Yearly need: 150. The rod joins two parallel pins, 945 mm apart, and so keeps a palletizing robot's elbow plate level while the arm swings. Take z = 0 as its face toward the bosses that carry the pins; the bosses end at z = −14, and the pins' collars, 72 mm across, stand on them up to z = −2. At each end two taper roller bearings of 55 mm outside diameter fill z = 12 to 50. A lip seal, 35 x 48 x 7 mm, starts at z = 2. A cap closes the outer side with a 55 mm spigot, 6 mm long, and an 80 mm flange on four M5 at 67 mm. Both caps face the same way. The worst load is 20 kN, pull or push: 1.7 kN m of levelling moment in an emergency stop, over an 85 mm lever. Abrasive dust is everywhere.

Two thick bearing eyes on a slim shank suit a casting: one pour in sand gives both, with no welds beside the bearing seats. Ductile iron takes the reversing load.

The eyes are 56 mm wide, from the seal's lip to the cap's face. Each has a 55 mm bore, then a 48 mm seal seat, with a 2 mm lip left behind the seal. An outside radius of 40 mm leaves about 12 mm of wall. Small flats on the eyes give a vise its grip. Both eyes are bored from the same side, in one setting, so their axes stay parallel.

The shank narrows to about 38 x 38 mm in the middle, with 12 mm rounded edges. That is about 1,300 mm²: 20 kN gives 15 MPa. Buckling over 945 mm would take about 260 kN. The section is therefore much stronger than the load needs; the gain is stiffness and a thick, easy path for the iron.

CAD program (FreeCAD, mm):

```python
"""Rear rod."""

import math

import FreeCAD as App
import Part
from FreeCAD import Vector


def polar(length, angle):
    return length * math.cos(math.radians(angle)), length * math.sin(math.radians(angle))


LOWER_ARM = 945
DRAFT = 1.5
BLEND = 6
STOCK = 3  # on cast faces that are machined
LEAD_IN = 0.8
PITCH = {3: 0.5, 4: 0.7, 5: 0.8, 6: 1, 8: 1.25, 10: 1.5, 12: 1.75, 16: 2, 20: 2.5}
CORE_DRILL = {3: 2.5, 4: 3.3, 5: 4.2, 6: 5, 8: 6.8, 10: 8.5, 12: 10.2, 16: 14, 20: 17.5}
# a taper roller bearing: its width in all and those of its rings
END_BEARING = dict(bore=30, outer=55, width=17, cone=17, cup=13)  # 32006: its cage has 3 mm to the seal, and 48 across in the housing and 36 on the pin to clear
END_SEAL = dict(bore=35, outer=48, width=7)
EYE_GAP, EYE_W, EYE_CORE, EYE_LIP = 14, 56, 40, 2
END_SHOULDER = 26
EYE_SEAT = [(END_BEARING["outer"], EYE_GAP + EYE_W - END_SHOULDER), (END_SEAL["outer"], EYE_W - EYE_LIP)]
END_CAP_BOLTS = dict(size=5, circle=67, count=4, start=45, length=16, depth=12)  # metric size, bolt circle, number, first angle, screw length, thread depth
EYE_R, TOP_EYE_R, EYE_FLAT = 40, 47, 10  # the flats are for the vise
ROD_END, ROD_WAIST, ROD_THICK, ROD_EDGE = 32, 19, 38, 12  # half depth at the eyes and in the middle


def belt(circles, z, inset=0):
    """The outline that a belt takes round circles (x, y, r), anticlockwise; a negative r is a hollow curve."""
    circles = [(Vector(x, y, z), r - inset) for x, y, r in circles]
    normals = [math.atan2((b - a).y, (b - a).x) - math.acos((r - s) / (b - a).Length) for (a, r), (b, s) in zip(circles, circles[1:] + circles[:1])]
    on = lambda k, angle: circles[k][0] + Vector(math.cos(angle), math.sin(angle), 0) * circles[k][1]
    edges = []
    for k, (_, r) in enumerate(circles):
        turn = (normals[k] - normals[k - 1]) % math.tau - math.tau * (r < 0)
        edges.append(Part.Arc(on(k, normals[k - 1]), on(k, normals[k - 1] + turn / 2), on(k, normals[k])).toShape())
        edges.append(Part.LineSegment(on(k, normals[k]), on((k + 1) % len(circles), normals[k])).toShape())
    return Part.Wire(edges)


def drafted(circles, start, end, edge=0, draft=DRAFT):
    """A belt outline drawn from Z = start to Z = end, narrowing by the draft, with its far edge rounded."""
    inset = abs(end - start) * math.tan(math.radians(draft))
    body = Part.makeLoft([belt(circles, start), belt(circles, end, inset)], True, True)
    if edge:
        body = body.makeFillet(edge, [e for e in body.Edges if abs(e.CenterOfMass.z - end) < 1e-3])
    return body


def slab(circles, low, parting, high, edge=0):
    """A cast body, drafted both ways from its parting."""
    return drafted(circles, parting, high, edge).fuse(drafted(circles, parting, low, edge)).removeSplitter()


def cored(at, d, low, parting, high):
    """The sand that forms a hole through a boss, narrowest at the parting."""
    flare = lambda z: d + 2 * abs(z - parting) * math.tan(math.radians(2))
    return spun([(0, low - 1), (flare(low), low - 1), (d, parting), (flare(high), high + 1), (0, high + 1)]).translated(Vector(*at, 0))


def spun(profile):
    """A turned body from its profile as points (diameter, z)."""
    points = [Vector(d / 2, 0, z) for d, z in profile]
    return Part.Face(Part.makePolygon(points + points[:1])).revolve(Vector(0, 0, 0), Vector(0, 0, 1), 360)


def seat(steps, faced=0):
    """What is cut for a stepped bore under z = 0, with its lead-in, and for the face round it."""
    mouth = steps[0][0] + 2 * LEAD_IN
    top = [(0, STOCK + 1), (max(faced, mouth), STOCK + 1), *[(faced, 0)] * bool(faced), (mouth, 0)]
    walls = [point for (d, depth), above in zip(steps, [LEAD_IN, *(depth for _, depth in steps)]) for point in ((d, -above), (d, -depth))]
    return spun([*top, *walls, (0, -steps[-1][1])])


def drill_depth(size, depth):
    return depth + 3 * PITCH[size]


def tap_hole(size, depth):
    core, bottom = CORE_DRILL[size], drill_depth(size, depth)
    return spun([(0, 0), (size, 0), (size, -depth), (core, -depth), (core, -bottom), (0, -bottom - 0.3 * core)])


def places(bolts):
    return [polar(bolts["circle"] / 2, bolts["start"] + 360 * k / bolts["count"]) for k in range(bolts["count"])]


def tap_circle(bolts):
    return [tap_hole(bolts["size"], bolts["depth"]).translated(Vector(*at, 0)) for at in places(bolts)]


def eye_casting(x, r):
    return slab([(x - EYE_FLAT / 2, 0, r), (x + EYE_FLAT / 2, 0, r)], 0, EYE_W / 2, EYE_W + STOCK, 2)


def eye_cuts():
    return [seat(EYE_SEAT, 2 * TOP_EYE_R + 16), *tap_circle(END_CAP_BOLTS)]


def rod_casting(length, eye_r):
    """A levelling rod, waisted in the middle."""
    hollow = length ** 2 / 8 / (ROD_END - ROD_WAIST) * 0.5
    outline = [(0, 0, ROD_END), (length / 2, -hollow - ROD_WAIST, -hollow), (length, 0, ROD_END), (length / 2, hollow + ROD_WAIST, -hollow)]
    rod = slab(outline, (EYE_W - ROD_THICK) / 2, EYE_W / 2, (EYE_W + ROD_THICK) / 2, ROD_EDGE)
    for x in (0, length):
        rod = rod.fuse(eye_casting(x, eye_r)).removeSplitter()
        # the seam where the rod runs into the side of the eye
        seam = [e for e in rod.Edges if all(25 < abs(v.X - x) < eye_r + EYE_FLAT / 2 + 1 and abs(v.Y) < ROD_END + 1 for v in e.Vertexes)]
        rod = rod.makeFillet(BLEND, seam)
        rod = rod.cut(cored((x, 0), EYE_CORE, -STOCK, EYE_W / 2, EYE_W + STOCK))
    return rod


rod = rod_casting(LOWER_ARM, EYE_R)
for x in (0, LOWER_ARM):
    for tool in eye_cuts():
        rod = rod.cut(tool.translated(Vector(x, 0, EYE_W)))

result = rod.removeSplitter()
Part.show(result)
```
